Join a small stepper to a worm gear case. The motor's shaft plugs straight into the worm with no flexible coupling, so the two axes must agree.

Datum: worm axis, the case's front face; x right, z up, with the motor square to these axes.

- Case: 15 mm bore on the axis, free for 6 mm inward except for the worm's end, 11.4 mm across, which starts 1 mm in. M3 threads at x -31, z 5 and -11.
- Motor: 35.2 mm square, 22 mm pilot 2 mm high, M3 threads on a 26 mm square, 4.8 deep. Its face stands 5 mm in front of the case.
- Motor cover: 43 x 40 mm, with a wire box above to z 26; M2.5 threads at x -7.6 and 12.2, z 21.7.
- Motor lead: in a 5.5 mm bush at x 4.3, z 21.5.
- A finger peg, 10 mm long with an M3 stub, points up and left, 116 degrees from x, rooted at x -5.4, z 28.

Torque 0.1 N m. Grit must stay out of the case. 200 a year.

Alignment decides this part. A 14.96 mm spigot enters the case's bore and a 22.02 mm recess takes the motor's pilot, both on one axis, so the shaft meets the worm without screws having to steer it. The spigot also shuts the bore against grit.

It is milled from 6061, 5 mm thick. The recess takes 2.5 mm of that and leaves a 2.5 mm web. Its 12.2 mm hole passes the shaft and clears the worm's end by 0.4 mm all round.

The motor and cover screws come from the case's side, where the plate lies flat against it, so they are countersunk. The motor and its cover are therefore fitted first, and the whole drive then goes on with two screws from the front. Those sit on a lug to the left, outside the cover. At 0.1 N m and 31 mm they see only about 3 N from the motor. A finger on the peg loads them more: 20 N at its end, 37.5 mm from the axis, is 0.75 N m, or about 24 N on the screws. Two M3 screws hold that easily.

The upper edge has a flat, square to the peg, with its M3 thread in the plate's thickness.

CAD program (build123d, mm):

```python
"""Motor plate. Carries the stepper. Its spigot centres it in the case's bore.

The origin is on the worm axis, 23 mm behind the case's front face (y = -23); y points into the case.
"""

from math import cos, radians, sin, tan
from build123d import *

def grid(first, second):
    return [(a, b) for a in first for b in second]


def square(a, b=None, at=(0, 0)):
    """The corners of a hole pattern a by b."""
    b = b or a
    return grid((at[0] - a / 2, at[0] + a / 2), (at[1] - b / 2, at[1] + b / 2))


def polar(radius, angle):
    return radius * cos(radians(angle)), radius * sin(radians(angle))


PITCH = {2: 0.4, 2.5: 0.45, 3: 0.5, 4: 0.7, 5: 0.8, 6: 1}
CLEARANCE = {2.5: 2.9, 3: 3.4, 4: 4.5, 5: 5.5, 6: 6.6}
SUNK_HEAD = 2.24  # ISO 10642, times the thread's diameter
SLIP = 0.02
LEAD_IN = 0.4
B6700 = (10, 15, 4)
NEMA14_HOLES = 26
NEMA_PILOT = 22
INDEX_Y = (-23, 19)
PLATE_SPIGOT, PLATE_BORE = 1.5, 12.2
MOTOR_PLATE_T, MOTOR_PLATE_R, MOTOR_PLATE_SCREWS = 5, 27.5, [(-31, 5), (-31, -11)]
MOTOR_COVER = (43, 40)
WIRE_BOX = ((-11, 16.5), 26)
MOTOR_COVER_SCREWS = [(-7.6, 21.7), (12.2, 21.7)]
WIRE_HOLE = (4.3, 21.5)
PEG_ANGLE = 116
PEG_ASIDE = 7.4
AXES = {"X": Vector(1, 0, 0), "Y": Vector(0, 1, 0), "Z": Vector(0, 0, 1)}
PLANES = {"X": Plane.YZ, "Y": Plane.XZ, "Z": Plane.XY}


def outline(*corners):
    """A sketch through corners (a, b), each rounded if it has a radius: (a, b, r)."""
    with BuildSketch() as sketch:
        with BuildLine():
            Polyline(*[c[:2] for c in corners], close=True)
        make_face()
        for a, b, r in (c for c in corners if len(c) == 3 and c[2]):
            fillet(sketch.vertices().sort_by_distance((a, b, 0))[0], r)
    return sketch.sketch


def rect(across, up, r=0):
    return outline((across[0], up[0], r), (across[1], up[0], r), (across[1], up[1], r), (across[0], up[1], r))


def discs(d, *centres):
    with BuildSketch() as sketch:
        with Locations(*centres or [(0, 0)]):
            Circle(d / 2)
    return sketch.sketch


def blend(sketch, radius, *near):
    """The sketch with the corners nearest to the given points rounded."""
    with BuildSketch() as blended:
        add(sketch)
        for point in near:
            fillet(blended.vertices().sort_by_distance((*point, 0))[0], radius)
    return blended.sketch


def pad(axis, span, sketch, mode=Mode.ADD):
    """Extrudes a sketch along X, Y or Z over a span."""
    extrude(Pos(AXES[axis] * span[0]) * (PLANES[axis] * sketch), span[1] - span[0], AXES[axis], mode=mode)


def on(side, level, *points):
    """Places on the face that looks toward side, each with its z pointing out of the piece."""
    plane, out = PLANES[side[1]], AXES[side[1]] * (1 if side[0] == "+" else -1)
    return [Plane(plane.from_local_coords(p) + AXES[side[1]] * level, plane.x_dir, out).location for p in points]


def sink(places, *steps):
    """Round holes, by their (diameter, depth) from the mouth inward."""
    corners = [(0, 0), *[(d / 2, -depth) for d, depth in steps]]
    if steps[-1][0]:
        corners.append((0, -steps[-1][1]))
    cutter = Solid.revolve(Face(Wire.make_polygon([(r, 0, z) for r, z in corners])), 360, Axis.Z)
    add([place * cutter for place in places], mode=Mode.SUBTRACT)


def point_of(d, depth):
    return (0, depth + d / 2 / tan(radians(70)))


def hole(places, d, depth, blind=False):
    sink(places, (d, 0), (d, depth), *[point_of(d, depth)] * blind)


def seat(places, d, depth):
    """A bearing seat or register, with its lead-in."""
    sink(places, (d + 2 * LEAD_IN, 0), (d, LEAD_IN), (d, depth))


def tapped(places, m, depth, pitch=None):
    """A blind thread, with the tap drill running on beyond it."""
    pitch = pitch or PITCH[m]
    core, end = round(m - pitch, 2 if m < 3 else 1), depth + 2 * pitch
    sink(places, (m, 0), (m, depth), (core, depth), (core, end), point_of(core, end))


def countersunk(places, m, depth):
    mouth = SUNK_HEAD * m + 0.04
    sink(places, (mouth, 0), (CLEARANCE[m], (mouth - CLEARANCE[m]) / 2), (CLEARANCE[m], depth))


MOTOR_FACE = INDEX_Y[0] - MOTOR_PLATE_T


def on_peg_flat(aside):
    return tuple(a + b for a, b in zip(polar(MOTOR_PLATE_R, PEG_ANGLE), polar(aside, PEG_ANGLE - 90)))


PEG_ROOT = on_peg_flat(PEG_ASIDE)
PEG_SEAT = Pos(PEG_ROOT[0], MOTOR_FACE + MOTOR_PLATE_T / 2, PEG_ROOT[1]) * Rot(0, 90 - PEG_ANGLE, 0)

w, h = MOTOR_COVER[0] / 2, MOTOR_COVER[1] / 2
lug = MOTOR_PLATE_SCREWS[0][0] - 4.5
shape = discs(2 * MOTOR_PLATE_R) & rect((-MOTOR_PLATE_R, w), (0, MOTOR_PLATE_R))
shape += outline((w, 0), (w, 3 - h), (w - 3, -h), (-w - 4, -h), (lug, -h + 6, 4), (lug, 9, 4), (-w, 13), (0, 0))
with BuildPart() as part:
    shape += outline((0, 0), (WIRE_BOX[0][1], 0), (WIRE_BOX[0][1], WIRE_BOX[1]), (*on_peg_flat(PEG_ASIDE + 4), 2), on_peg_flat(0))
    pad("Y", (MOTOR_FACE, INDEX_Y[0]), blend(shape, 4.2, (-w - 3, 12.5), (WIRE_BOX[0][1], WIRE_BOX[1] - 4)))
    pad("Y", (INDEX_Y[0], INDEX_Y[0] + PLATE_SPIGOT), discs(B6700[1] - 0.04))
    seat(on("-Y", MOTOR_FACE, (0, 0)), NEMA_PILOT + SLIP, 2.5)
    hole(on("-Y", MOTOR_FACE, (0, 0)), PLATE_BORE, MOTOR_PLATE_T + PLATE_SPIGOT)
    countersunk(on("+Y", INDEX_Y[0], *square(NEMA14_HOLES)), 3, MOTOR_PLATE_T)
    countersunk(on("+Y", INDEX_Y[0], *MOTOR_COVER_SCREWS), 2.5, MOTOR_PLATE_T)
    hole(on("-Y", MOTOR_FACE, *MOTOR_PLATE_SCREWS), CLEARANCE[3], MOTOR_PLATE_T)
    hole(on("-Y", MOTOR_FACE, WIRE_HOLE), 5.5, MOTOR_PLATE_T)
    tapped([PEG_SEAT], 3, 5.3)

result = part.part
```
